- Shuts a vacuum pump's inlet when the pump stops. It closes upward, and oil pressure pulls it 5 mm down to open.
- Datum: the seat, a flat ring of 20 mm bore and 26 mm outside diameter that faces down. Depths are with the valve shut.
- Seal: a loose FKM disc, 26 mm across and 1.5 mm thick, with an 8 mm hole, to be carried against the seat.
- Guide: 6 mm bore with an O-ring, from 10 to 23 mm below the seat.
- Piston: 5 mm thick, with a 5.1 mm hole, its top 28 mm below the seat. A spring pushes it up with 4.6 N. An E-clip DIN 6799, size 4, holds it from below.
- Room under the piston: 10.7 mm across and 15.5 mm long, of which the travel takes 5 mm.
- Load when shut: 1 bar from below, 32 N on the seat's bore.
- Oil mist and solvent vapour. 4,000 a year.

Disc, stem and seal button are all round, so the poppet is turned in one piece from 6061-T6. At about 7 g it adds almost nothing to the spring's work.

The disc is 26 mm across, to back the whole seal, and 3 mm thick. Fully open, its underside is 9.5 mm below the seat, 0.5 mm clear of the guide.

On top, an 8 mm boss fills the seal's hole, and a 10 mm button with a tapered top holds the seal. The rubber is stretched over it, so no screw or glue can leak.

The stem is 5.92 mm thick, for the 6 mm guide. It ends in a shoulder 23.5 mm below the disc, against which the spring presses the piston. A 0.4 mm taper at the shoulder eases the stem through the O-ring. Below it, a 5 mm pin carries the piston, with a 4 mm groove for the clip and 2 mm of metal beyond.

CAD program (OpenSCAD, mm):

```openscad
/* Poppet. Shuts upward, so that air which leaks back presses it tighter.

z = 0 is the disc's underside, 4.5 mm below the seat when shut; z points up.
*/

$fn = 96;

AXIS = 103;                                   // the pump's shaft above the floor
TOP = 103;
INLET_PLATE_T = 3;
SEAT_L = 7;
POPPET_D = 26;
POPPET_T = 3;
POPPET_SEAL_T = 1.5;
POPPET_BOSS = 8;
STEM_D = 5.92;
PIN_D = 5;
E_CLIP_D = 4;
E_CLIP_T = 0.7;
PISTON_T = 5;
PISTON_TOP = 71;
ROOF = AXIS + TOP;
PLATE_TOP = ROOF + INLET_PLATE_T;
POPPET_Z = PLATE_TOP - SEAT_L - POPPET_SEAL_T - POPPET_T;

// A solid of revolution from (diameter, z) points.
module turned(profile) {
    rotate_extrude()
        polygon([for (p = profile) [p[0] / 2, p[1]]]);
}

STEM_L = POPPET_Z - AXIS - PISTON_TOP;
E_CLIP_GROOVE = [-STEM_L - PISTON_T - E_CLIP_T - 0.1, -STEM_L - PISTON_T - 0.05];
STEM_END = E_CLIP_GROOVE[0] - 2;

low = E_CLIP_GROOVE[0];
high = E_CLIP_GROOVE[1];
groove = [[PIN_D, low], [E_CLIP_D, low], [E_CLIP_D, high], [PIN_D, high]];

POPPET_STEM = concat(
    [[PIN_D - 1, STEM_END], [PIN_D, STEM_END + 0.5]],
    groove,
    [[PIN_D, -STEM_L], [STEM_D - 0.2, -STEM_L], [STEM_D, 0.4 - STEM_L], [STEM_D, 0], [POPPET_D, 0]]
);
POPPET_HEAD = [
    [POPPET_D, POPPET_T],
    [POPPET_BOSS, POPPET_T],
    [POPPET_BOSS, POPPET_T + POPPET_SEAL_T],
    [POPPET_BOSS + 2, POPPET_T + POPPET_SEAL_T],
    [POPPET_BOSS + 2, POPPET_T + POPPET_SEAL_T + 0.5],
    [POPPET_BOSS, POPPET_T + POPPET_SEAL_T + 2]
];

turned(concat(
    [[0, STEM_END]],
    POPPET_STEM,
    POPPET_HEAD,
    [[0, POPPET_HEAD[len(POPPET_HEAD) - 1][1]]]
));
```
